We need the bottom plate of a benchtop laboratory shaker, 300 a year. It carries a 15 kg vibrating drive on four spring mounts with M6 threads at x = −53 and 147, y = −66 and 100 (mm from the machine's datum), and two M6 stop posts at x = 40, y = −72 and 92. The sheet-metal housing above covers x = ±200 and y = −115 to 140, and has M5 nuts at x = ±189, y = −85 and 110. The machine is lifted by that housing, so the plate then hangs from those nuts with the drive on it. An electrics bracket stands on it with M5 screws from above at (−162, −12), (−90, −12) and (−89, −76), and a cable clip at (−113, 92). Underneath are glued rubber feet only 4 mm high, on a bench that may be wet with ethanol.

The plate has to stay flat under the drive, take screws from both sides and keep the machine low. I cut it by laser from 10 mm S235, 400 × 255 mm, and powder coat it with the threads masked. It weighs 40 × 25.5 × 1 cm × 7.85 g = 8 kg, which is welcome weight under a shaking drive.

When the machine is lifted, 147 N hangs between screws 378 mm apart. In 3 mm plate that would sag about 1.4 mm; in 10 mm it is under 0.05 mm, so no ribs or folded edges are needed.

The bracket and clip screws go into M5 threads cut straight into the plate, which saves nuts. The screws from below are countersunk, 11.2 mm across for M5 and 13.5 mm for M6, so no head stands out into the 4 mm under the plate.

The part in OpenSCAD (millimetres):

```openscad
// Base.

$fn = 96;

BASE_T = 10;
WIDTH = 400;
TOE = -115;
REAR = 140;
CORNER_R = 1;
FLANGE_X = 189;
BASE_SCREWS = [for (s = [-1, 1], y = [-85, 110]) [s * FLANGE_X, y]];
ISOLATORS = [for (x = [-53, 147], y = [-66, 100]) [x, y]];  // evenly round the drive's centre of mass
STOPS = [[40, -72], [40, 92]];
BRACKET_SCREWS = [[-162, -12], [-90, -12], [-89, -76]];
CLIP_AT = [-113, 92];
eps = 0.01;

// Through holes in the plate.
module holes(places, d) {
    for (p = places)
        translate([p[0], p[1], -BASE_T - eps])
            cylinder(d = d, h = BASE_T + 2 * eps);
}

// Through holes with 90 degree countersinks in the underside.
module countersunk_holes(places, d, head) {
    holes(places, d);
    for (p = places)
        translate([p[0], p[1], -BASE_T - eps])
            cylinder(r1 = head / 2 + eps, r2 = 0, h = head / 2 + eps);
}

difference() {
    translate([0, (TOE + REAR) / 2, -BASE_T])
        linear_extrude(BASE_T)
            offset(r = CORNER_R)
                square([WIDTH - 2 * CORNER_R, REAR - TOE - 2 * CORNER_R], center = true);

    holes(concat(BRACKET_SCREWS, [CLIP_AT]), 5);
    countersunk_holes(BASE_SCREWS, 5.5, 11.2);
    countersunk_holes(concat(ISOLATORS, STOPS), 6.6, 13.5);
}
```
